Lid for the dust room of a robot vacuum's pull-out container. It swings up with the filter hanging from it, and gets rinsed. 50,000 a year.

Datum: hinge axis at the robot's centre line; sizes go rearward (x), left (y), up (z).
- Recess: y ±65, curved rear edge at x 64.9. Ledge at z −2, container's top at z 2.5.
- Hinge pins: 2 mm, y 57.5 to 63 on both sides.
- Catch ledges in the side walls: x 44.9, inner faces at y ±61.4, undersides at z −10.2.
- Filter tray: slots 8.4 × 2.6 at x 18.2, outside its walls at y 33 and −57; lower edges at z −11.2.
- Filter, 34 × 83, centred at x 18.2, y −12: hold it down at z −11.2.
- Foam seal, 3 mm, on the front wall at x −4.3: press it from z −3.2 up, over the full width.
- Second foam seal, 3 mm, glued under the lid: squeeze it to 2 mm on the ledge and on the filter tray's rim, which also lies at z −2.

A blocked inlet puts 10 kPa on the lid. It must open past 90 degrees with one hand, and show the dust.

Clear view, springy catches and rinsing all point to polycarbonate, moulded in one piece with its hinge, legs and grip.

The plate is 2.5 mm thick and flush with the container's top. Its front edge hangs free between the pins, so only the rear and the two sides, 126 mm apart, bear it. In the plate alone, 10 kPa gives about 0.36 × 0.01 × 126²/2.5² = 9 MPa, which is harmless, but a sag of 0.08 × 0.01 × 126⁴/(2300 × 2.5³) = 5.6 mm at the middle of the front edge. The skirt takes off about a third, and what is left would still drop it below the foam that it must press. A thicker plate would take the seal's room over the ledge and the tray's rim.

So three ribs stiffen the plate over the filter, inside the tray's walls: 1.5 mm thick and 7 mm deep, from y −53 to 29, at x 9, 17 and 25. The rear ledge takes half of the load, which leaves 0.32 N/mm to the front edge. Reckoned there, plate and skirt have about 73 mm⁴, and 360 with the ribs, along which nine tenths of the sag arise: 5 × 0.32 × 126⁴/(384 × 2300) × (0.9/360 + 0.1/73) = 1.8 mm, without the help of the plate's stiffness in twist. The round front edge follows the skirt down and bears on the foam up to a sag of 2.1 mm, so the foam stays pressed. Beside the ribs' ends the skirt's lower edge sees about 28 MPa, less than half of what polycarbonate yields at. Under the ribs 4.2 mm stay open for the filter's air.

Bores of 2.1 mm take the pins. The front edge is round about the axis, so the lid swings to about 120 degrees.

Two legs, 6 mm wide and 1.3 mm thick at the root, catch under the side ledges. They bend by 0.7 mm over 10.9 mm: 1.5 × 1.3 × 0.7/10.9² = 1.1 % strain, which the plastic bears again and again. Their barbs slope at 45 degrees, so a pull frees them. Two more hooks with flat barbs carry the filter tray and let go only when pressed.

Four ribs hold the filter down, and a skirt at the front presses on the foam. The grip is a web of 2.4 mm between two hollows, for finger and thumb.

The part in CadQuery (millimetres):

```python
"""Container lid. Swings up with the filter on it, and lays the whole dust room open.

Drawn in its place in the robot: x ahead from the robot's centre, y left, z up from the floor. The hinge axis, from which the brief counts, lies at x -81.1, z 61.2; the brief's x runs the other way.
"""

import math

import cadquery as cq

DRAFT = 1
RIB_DRAFT = 0.6
SKIN = 2.5
BARB = 0.6
PIN_BORE = 2.1
OUTLET = (-50, 26, 50.5, 58)  # y and z of the way from the filter to the fan
Z_BIN = 63.7
DUST_Y = 63
DUST_X = -144
FILTER = (-120, -78.6, -57, 33)
Z_FILTER = 35.5
LEDGE = 2
Z_HEPA = Z_FILTER + 4.9
HEPA_HEIGHT = 9.6
Z_LID = Z_BIN - SKIN
HINGE_X = FILTER[1] - SKIN
HINGE_Y = 57.5
DETENT_X, DETENT_Y, Z_DETENT, Z_TRAY_CATCH = -126, 61.2, 51, 50  # the legs that hold the lid shut, and the filter tray on it
SIDES = (1, -1)  # left, right


def lid_plate(grow, front):
    """The lid covers the whole dust room, and a ledge round it: square to the front, round behind."""
    y, r = DUST_Y + LEDGE + grow, 200 + LEDGE + grow
    corner = DUST_X + 200 - math.sqrt(r**2 - y**2)
    return (
        cq.Workplane("XY", origin=(0, 0, Z_LID))
        .moveTo(front, -y)
        .lineTo(corner, -y)
        .threePointArc((DUST_X + 200 - r, 0), (corner, y))
        .lineTo(front, y)
        .close()
        .extrude(SKIN)
    )


def hinge_bores(d, y0, y1):
    axis = cq.Workplane("XZ", origin=(HINGE_X, 0, Z_LID))
    return axis.circle(d / 2).extrude(y1, both=True).cut(axis.circle(d).extrude(y0, both=True))


HINGE_BOSS_X = HINGE_X - 3.9


def lid_leg(x, width, side, y, catch, barb, ramp):
    """A springy leg under the lid, whose outer face lies at y; its barb points outward."""
    section = [(-1.3, Z_LID), (0, Z_LID), (0, catch), (barb, catch - ramp), (barb, catch - ramp - 0.5), (-0.3, catch - ramp - 2.5), (-1.15, catch - ramp - 2.5)]
    taper = cq.Workplane("XY", origin=(x, y, Z_LID)).rect(width, 20).extrude(Z_FILTER - Z_LID, taper=RIB_DRAFT)
    return (
        cq.Workplane("YZ", origin=(x, 0, 0))
        .polyline([(y + side * t, z) for t, z in section])
        .close()
        .extrude(width, both=True)
        .intersect(taper)
    )


x0, x1, y0, y1 = FILTER
half, grip = DUST_Y - 0.3, DETENT_X - 5.5
under = cq.Workplane("XY", origin=(0, 0, Z_LID))

lid = lid_plate(-0.3, HINGE_BOSS_X - 1.2)
lid = lid.union(under.center((HINGE_BOSS_X - 2 + HINGE_X) / 2, 0).rect(HINGE_X - HINGE_BOSS_X + 2, 2 * half).extrude(SKIN))

# hinge
rounded_edge = (
    cq.Workplane("XZ", origin=(HINGE_X, 0, Z_LID))
    .moveTo(0, 0)
    .lineTo(SKIN, 0)
    .threePointArc((SKIN * math.sqrt(0.5), SKIN * math.sqrt(0.5)), (0, SKIN))
    .close()
    .extrude(half, both=True)
)
lid = lid.union(rounded_edge).union(hinge_bores(2 * SKIN, HINGE_Y - 0.2, half))

# skirt, on which the filter gasket bears
lid = lid.union(under.center(x1 - 0.8, 0).rect(1.6, 2 * half).extrude(OUTLET[3] - Z_LID, taper=RIB_DRAFT))
lid = lid.cut(hinge_bores(PIN_BORE, HINGE_Y - 0.2, DUST_Y))

# hold the filter down
lid = lid.union(
    under.pushPoints([(x, y) for x in (x0 + 5, x1 - 5) for y in (y0 + 10, y1 - 10)])
    .rect(1.4, 8)
    .extrude(Z_HEPA + HEPA_HEIGHT - Z_LID, taper=RIB_DRAFT)
)

# stiffen the plate, whose front edge hangs free; the air passes under them
lid = lid.union(
    under.pushPoints([(HINGE_X - x, (y0 + y1) / 2) for x in (9, 17, 25)])
    .rect(1.5, y1 - y0 - 8)
    .extrude(-7, taper=RIB_DRAFT)
)

for side, y in zip(SIDES, (y1, y0)):
    lid = lid.union(lid_leg((x0 + x1) / 2, 8, side, y + side * 2.5, Z_TRAY_CATCH - 0.1, BARB + 0.1, 0))  # hooks for the tray
    lid = lid.union(lid_leg(DETENT_X, 6, side, side * DETENT_Y, Z_DETENT + 0.25, 0.9, 0.9))  # these hold it shut

# for finger and thumb
grip_pad = cq.Sketch().rect(15.6, 34).vertices().fillet(5)
lid = lid.union(
    cq.Workplane("XY", origin=(grip, 0, Z_LID)).placeSketch(grip_pad).extrude(Z_BIN - 7.8 - Z_LID, taper=DRAFT)
)
grip_pocket = cq.Sketch().rect(12, 14).vertices().fillet(3.2)
for side in SIDES:
    lid = lid.cut(
        cq.Workplane("XY", origin=(grip, side * 8.2, Z_BIN)).placeSketch(grip_pocket).extrude(-6, taper=DRAFT)
    )

result = lid
```
